- Shell of a small spirit-fired boiler for a toy locomotive. Datum: its front end, on the axis.
- The front slides in a 36.2 mm socket, which it enters by 4.5 mm. A plate 1 mm thick cradles the underside from 86 to 87 mm, on an 18 mm radius.
- Flanged end discs with 5 mm rims close both ends, flush; they are made to suit the bore.
- Three fittings enter, joined for good:
  - dome, spigot 16.1 mm, at 27.5 mm, on top
  - filler bush, spigot 7.9 mm, at 76.5 mm, on top
  - level bush, spigot 6.9 mm, at 48.5 mm, on the right, 20° above horizontal
- At least 70 ml between the ends.
- Working pressure 1.5 bar, water test 4 bar, about 130 °C; flames below.
- 300 a year.

The shell must hold 4 bar, carry heat well and take brazed fittings. Seamless C260 brass tube does all three and comes in stock sizes.

The socket and the cradle fix the outside at 36 mm. With a 0.5 mm wall, the hoop stress at 4 bar is 0.4 × 17.5 / 0.5 = 14 MPa. Three times that at the edge of an opening is still under the 100 MPa or so of brass softened by brazing.

A length of 95 mm carries the rear end 8 mm past the cradle, so the brazed rear joint, 5 mm deep, lies clear of it. Between the discs 85 mm remain: 962 mm² × 85 = 82 ml.

The tube is sawn to length. The openings are 16.2, 8 and 7 mm, which leaves 0.05 mm all round each spigot for the braze. The two on top are milled, since a large drill would snatch in so thin a wall. The level hole is drilled in a jig that holds its angle.

The model, in FreeCAD:

```python
"""Barrel. The top looks along +x."""

import math

import FreeCAD as App
import Part
from FreeCAD import Vector

SMOKE_X = -59.5
SMOKE_L = 22.5
SMOKE_SOCKET = 6
BOILER_FLOAT = 1.5  # room to slide and expand in the smokebox
BOILER_D, BOILER_X = 36, SMOKE_X + SMOKE_L - SMOKE_SOCKET + BOILER_FLOAT
BOILER_L = 95
BOILER_WALL = 0.5
DOME_X = -14
DOME_HOLE = 16.2
LEVEL_X, LEVEL_ANGLE = 7, 20  # on the right side; the boiler overflows here at 53 ml, two thirds full
LEVEL_HOLE = 7
VALVE_X = 35
FILLER_HOLE = 8


def tube(d, wall, length):
    return Part.makeCylinder(d / 2, length).cut(Part.makeCylinder(d / 2 - wall, length))


p = tube(BOILER_D, BOILER_WALL, BOILER_L)
for x, d, angle in ((DOME_X, DOME_HOLE, 0), (VALVE_X, FILLER_HOLE, 0), (LEVEL_X, LEVEL_HOLE, LEVEL_ANGLE - 90)):
    a = math.radians(angle)
    p = p.cut(Part.makeCylinder(d / 2, BOILER_D, Vector(0, 0, x - BOILER_X), Vector(math.cos(a), math.sin(a), 0)))

result = p
Part.show(result)
```
